Behind the pilot's shoulders the hoverbike's hood is an open arch. I want a panel that closes it and backs a 25 mm foam pad, held to its front by hook-and-loop tape so that it peels off the upper bolts.

Datum: centre line, z from the floor. The panel lies on two upright 30 mm square tubes at x = ±90, with M5 bolts at z = 762 and 1040. The seat's back shares the lower pair. The pad reaches from z = 780 to the top. At the pad's front face, the tightest place, the hood's inside passes through about (0, 1130), (182, 1118), (280, 1071), (334, 976) and (361, 818), and widens below. A cross tube's top is at z = 640; from x = ±210 outward, the gussets and rotor arms at its ends reach z = 655.

The seat takes most of the pilot; he leans on the pad with about 100 N, between the uprights. The hood moves a little on rubber, so don't touch it. Five a year.

Nothing here needs depth, so the panel is one flat blank of 5052-H32, 1.21 mm thick, laser cut without bends.

Its arch follows the hood's inside with about 4 mm to spare, taken at the pad's front face, so panel and pad share one outline and both stay clear as the hood moves. From the arch's ends the sides drop straight to z = 662, 7 mm above the gussets and arms.

Behind the pad, six 124 mm holes save weight. They stand in three columns, 200 mm apart, which leaves 76 mm of solid sheet over each 30 mm upright.

The weakest line runs down the middle column, where about 97 mm of metal is left behind the pad. With 100 N spread over the 150 mm between the uprights, it sees about 80 MPa, against a yield near 190. The wings outside the uprights carry only the pad.

Four 6 mm holes take the M5 bolts with some play. Two 8 mm holes sit below the pad. No part or lead of the craft uses them, so they can be left out.

The model, in CadQuery:

```python
"""Bulkhead. The hood is worked out with y aft and z up; the panel is drawn lying flat, with y as the height from the floor and z = 0 on the uprights."""

import math
import cadquery as cq

NOSE_Y = -1175
SIDE_X = 870
PITCH = 840  # from one side rotor to the next
SIDE_Y = [-PITCH / 2, PITCH / 2, 1.5 * PITCH]
BORE_R = 400
GUARD_T = 1.5
COWL_T = 2
HOOD_T = 2
GUARD_R = BORE_R + GUARD_T
CROWN_Z, CROWN_FALL, BROW_Z = 695, 115, 557  # deck: height in the middle, fall to the side, height at the nose
NOSE_FALL_Y, TAIL_FALL_Y, TAIL_FALL = -500, 800, 0.35
PEAK_Y, MOUTH_Y = -540, 385  # ends of the cockpit
SILL_T, SILL_Y = 6, (PEAK_Y, MOUTH_Y - 25)  # the cowl's wall swells inward where the pilot lays his hands
COWL_ROWS = (
    (-1600, 10, 14, 9, 34, 7, 60, 190, 0.7),
    (-1530, 65, 14, 64, 34, 59, 56, 175, 0.7),
    (-1400, 99, 18, 98, 44, 93, 66, 150, 0.7),
    (-1250, 125, 32, 123, 64, 121, 100, 175, 0.7),
    (-1100, 152, 43, 149, 86, 146, 140, 220, 0.7),
    (-950, 172, 56, 165, 116, 161, 166, 275, 0.7),
    (-820, 195, 66, 176, 150, 169, 180, 330, 0.7),
    (-720, 224, 74, 192, 180, 182, 222, 400, 0.7),
    (-630, 268, 80, 226, 201, 215, 268, 465, 0.7),
    (PEAK_Y, 322, 86, 278, 222, 270, 305, 510, 0.7),
    (-420, 250, 110, 212, 248, 196, 335, 540, 0.7),
    (-310, 190, 130, 160, 278, 146, 358, 555, 0.7),
    (-190, 130, 150, 105, 305, 94, 378, 565, 0.7),
    (-40, 90, 160, 70, 330, 61, 390, 570, 0.7),
    (160, 90, 170, 70, 342, 63, 390, 560, 0.7),
    (300, 105, 170, 86, 346, 76, 382, 535, 0.7),
    (MOUTH_Y, 135, 170, 114, 342, 100, 364, 510, 0.7),
)
HOOD_ROWS = (
    (MOUTH_Y, 411, 312, 415, *COWL_ROWS[-1][4:8], 0.86),
    (404, 434, 331, 438, 362, 108, 380, 510, 0.84),
    (436, 450, 342, 454, 381, 116, 396, 510, 0.82),
    (480, 452, 342, 456, 398, 124, 420, 515, 0.8),
    (580, 428, 320, 430, 436, 130, 488, 550, 0.77),
    (700, 378, 285, 378, 494, 120, 590, 640, 0.73),
    (820, 310, 275, 312, 572, 100, 700, 810, 0.7),
    (920, 246, 270, 248, 530, 80, 640, 780, 0.7),
    (1080, 138, 230, 140, 400, 48, 481, 610, 0.7),
    (1260, 36, 190, 36, 310, 13, 373, 490, 0.7),
    (1400, 0, 150, 0, 250, 0, 303, 430, 0.7),
    (1600, 0, 130, 0, 220, 0, 280, 400, 0.7),
)
FLANK_FULL, RIDGE = 0.7, 23  # RIDGE: half the width of the rounding on each ridge
TUBE = 30
BACK_POST_X = 90
BULKHEAD_BOLT_Z = (762, 1040)
BULKHEAD_T, BULKHEAD_Z = 1.21, 662
BULKHEAD_Y = SIDE_Y[1] + TUBE / 2 - BULKHEAD_T  # its front face
FOAM_T = 25
EYELET_X, EYELET_Z, EYELET_D = 205, 706, 8  # small holes in the bulkhead, under the pad


def deck_z(x, y):
    """Height of the crowned deck."""
    nose = max(NOSE_FALL_Y - y, 0) / (NOSE_FALL_Y - NOSE_Y + GUARD_R)
    tail = max(y - TAIL_FALL_Y, 0) / (SIDE_Y[2] + GUARD_R - TAIL_FALL_Y)
    return BROW_Z + (CROWN_Z - BROW_Z - CROWN_FALL * (x / (SIDE_X + BORE_R)) ** 2) * (1 - nose**2 - TAIL_FALL * tail**2)


def row_at(rows, y):
    """The row at y, on curves through the given rows that never overshoot them."""
    k = min(max(sum(r[0] <= y for r in rows) - 1, 0), len(rows) - 2)
    step = rows[k + 1][0] - rows[k][0]
    t, out = (y - rows[k][0]) / step, []
    for i in range(1, len(rows[0])):
        rates = [(b[i] - a[i]) / (b[0] - a[0]) for a, b in zip(rows, rows[1:])]
        slopes = [rates[0], *(2 * p * q / (p + q) if p * q > 0 else 0 for p, q in zip(rates, rates[1:])), rates[-1]]
        out.append((1 + 2 * t) * (1 - t) ** 2 * rows[k][i] + t * t * (3 - 2 * t) * rows[k + 1][i] + step * t * (1 - t) * ((1 - t) * slopes[k] - t * slopes[k + 1]))
    return out


def skin_curves(row, reach):
    """Half a section as (start, corner, end, fullness): middle ridge, top, shoulder ridge, flank, and the deck out to x = reach."""
    top, corner_x, corner_h, shoulder_x, shoulder_h, flank_x, foot_x, full = row
    peak, corner, shoulder, flank = complex(0, top), complex(corner_x, corner_h), complex(shoulder_x, shoulder_h), complex(flank_x, 0)
    a, b, c = (p + (q - p) * RIDGE / math.hypot(abs(q - p), RIDGE) for p, q in ((peak, corner), (shoulder, corner), (shoulder, flank)))
    crest = (peak + a) / 2
    return [(1j * crest.imag, crest, a, 0.6), (a, corner, b, full), (b, shoulder, c, 0.6), (c, flank, foot_x, FLANK_FULL), (foot_x, (foot_x + reach) / 2, reach, 2 / 3)]


def skin_point(curve, y, u):
    a, corner, b, full = curve
    p = a * (1 - u) ** 3 + 3 * u * (1 - u) * ((1 - u) * (a + full * (corner - a)) + u * (b + full * (corner - b))) + b * u**3
    return cq.Vector(p.real, y, deck_z(p.real, y) + p.imag)


def sill_swell(y, k, u):
    """What a sill adds to the wall at u along the section's k-th curve: it runs out fore and aft, and down the flank."""
    along = (y - SILL_Y[0]) / (SILL_Y[1] - SILL_Y[0])
    return (SILL_T - COWL_T) * math.sin(math.pi * along) * (1, 1, 1, 1 - u, 0)[k] if 0 < along < 1 else 0


def skin_strips(rows, y, reach, depth):
    """Points along each curve of the half section at y, depth under the outer face; an underside lies deeper at the sills."""
    def under(k, u):
        at, foot = lambda y, u: skin_point(skin_curves(row_at(rows, y), reach)[k], y, u), y
        for _ in range(2):
            point = at(foot, u)
            aft = (at(foot + 0.01, u) - point) * 100
            down = aft.cross((at(foot, u + 1e-4) - point) * 1e4).normalized() * (depth + sill_swell(y, k, u) if depth else 0)
            foot = y - down.y
        return point + down + aft * (y - point.y - down.y)

    strips = []
    for k, count in enumerate((3, 6, 3, 4, 3)):
        strips.append([strips[-1][-1] if strips else cq.Vector(0, y, under(0, 0).z), *(under(k, u) for u in spread(0, 1, count)[1:])])
    return strips


def spread(first, last, count, power=1):
    return [first + (last - first) * (k / count) ** power for k in range(count + 1)]


def arch(bottom):
    """What fits under the hood just behind its lip, from z = bottom up."""
    strips = skin_strips(HOOD_ROWS, BULKHEAD_Y - FOAM_T, SIDE_X, HOOD_T + 4)
    half = [(round(p.x), round(p.z)) for p in strips[0][:1] + strips[1][1:]]
    points = [(-x, z) for x, z in half[:0:-1]] + half
    outline = cq.Workplane("XY").moveTo(*points[0])
    for k in range(0, len(points) - 1, 2):
        outline = outline.threePointArc(points[k + 1], points[k + 2])
    return outline.lineTo(points[-1][0], bottom).lineTo(points[0][0], bottom).close()


BULKHEAD_BOLTS = [(side * BACK_POST_X, z) for z in BULKHEAD_BOLT_Z for side in (1, -1)]

result = (
    arch(BULKHEAD_Z)
    .extrude(BULKHEAD_T)
    .faces(">Z")
    .workplane(origin=(0, 0, 0))
    .pushPoints(BULKHEAD_BOLTS)
    .hole(6)
    .pushPoints([(-EYELET_X, EYELET_Z), (EYELET_X, EYELET_Z)])
    .hole(EYELET_D)
    .center(0, 920)
    .rarray(200, 140, 3, 2)  # lightening holes behind the pad
    .hole(124)
)
```
